Two small servo motors lie in an open bay in a robot's wrist, under a bolted cover. Keep dust and splashes out of the joint between cover and bay.

Positions are from the middle of the rear edge, x forward.

- The joint is flat, 264 mm long and 108 mm wide, with R26 outer corners at the rear.
- The front end is open: another seal takes over there.
- Ten M4 screws cross the joint, at x = 45, 108, 171 and 234 with y = ±47.5, and at x = 6.5 with y = ±28.
- The faces are to stand 0.8 mm apart when the cover is on. No metal stop holds them there.
- The bay's side walls are 5 mm thick, with bosses round the screws.
- Traces of grease; the cover comes off for service.
- 1,200 a year.

The gap decides the thickness. A 1 mm sheet in a 0.8 mm gap is squeezed by a fifth, enough to seal two milled faces without bowing the cover between its screws. Only the rubber bears the cover, and M4 screws at full torque would squeeze it further. So each screw is turned about 100 degrees on from first touch, which at 0.7 mm pitch is 0.2 mm, and medium threadlocker keeps it there. NBR stands grease and springs back when the cover has been off.

The shape is a U, open at the front where the other seal begins. Its band is 12 mm wide. The wall alone would need only 5 mm, but the screws pass through the joint, and this width leaves rubber all round their 4.5 mm holes: 4.2 mm outside and 3.2 mm inside. The inner corners are R14, so the band keeps its width round the bends.

A flat shape in soft sheet is cut in one stroke with a steel-rule die, holes included.

CAD program (FreeCAD, mm):

```python
"""Wrist cover gasket.

The origin is the wrist's centre: the joint's rear edge lies at x = -430, and the brief's y is z here.
The sheet lies from y = -80, on the bay's rim, to y = -81, toward the cover.
"""

import math
import FreeCAD as App
import Part
from FreeCAD import Vector

FOREARM = 1090
CLEAR = {3: 3.4, 4: 4.5, 5: 5.5, 6: 6.6, 8: 9, 10: 11, 16: 18}  # ISO 273
FOREARM_END = 660
WRIST_REAR = FOREARM_END - FOREARM
WRIST_MOTOR_X = -166
WRIST_HALF = 54
WRIST_RIM = -80
GASKET_T = 1
EY = Vector(0, 1, 0)

WRIST_STATIONS, COVER_MARGIN = (-385, -322, -259, -196), 6.5
WRIST_BOSSES = [(x, WRIST_RIM, z * (WRIST_HALF - COVER_MARGIN)) for x in WRIST_STATIONS for z in (-1, 1)]
WRIST_COVER_SCREWS = [*WRIST_BOSSES, *((WRIST_REAR + COVER_MARGIN, WRIST_RIM, z) for z in (-28, 28))]


def horseshoe(back, mouth, half, r, width):
    """A U-shaped outline that is open toward +u."""
    # The outer and inner corner arcs share their centres at (cu, -cv) and (cu, cv)
    cu, cv = back + r, half - r
    inner = half - width

    def at(u, v):
        return Vector(u, WRIST_RIM, v)

    def line(start, end):
        return Part.LineSegment(at(*start), at(*end)).toShape()

    def corner(radius, side):
        k = radius * math.sqrt(0.5)
        return Part.Arc(
            at(cu - radius, side * cv),
            at(cu - k, side * (cv + k)),
            at(cu, side * (cv + radius)),
        ).toShape()

    return Part.Wire([
        line((mouth, -half), (cu, -half)),
        corner(r, -1),
        line((back, -cv), (back, cv)),
        corner(r, 1),
        line((cu, half), (mouth, half)),
        line((mouth, half), (mouth, inner)),
        line((mouth, inner), (cu, inner)),
        corner(r - width, 1),
        line((back + width, cv), (back + width, -cv)),
        corner(r - width, -1),
        line((cu, -inner), (mouth, -inner)),
        line((mouth, -inner), (mouth, -half)),
    ])


sheet = Part.Face(horseshoe(WRIST_REAR, WRIST_MOTOR_X, WRIST_HALF, 26, 12)).extrude(EY * -GASKET_T)
holes = [Part.makeCylinder(CLEAR[4] / 2, GASKET_T, Vector(*p), EY * -1) for p in WRIST_COVER_SCREWS]

result = sheet.cut(holes)
Part.show(result)
```
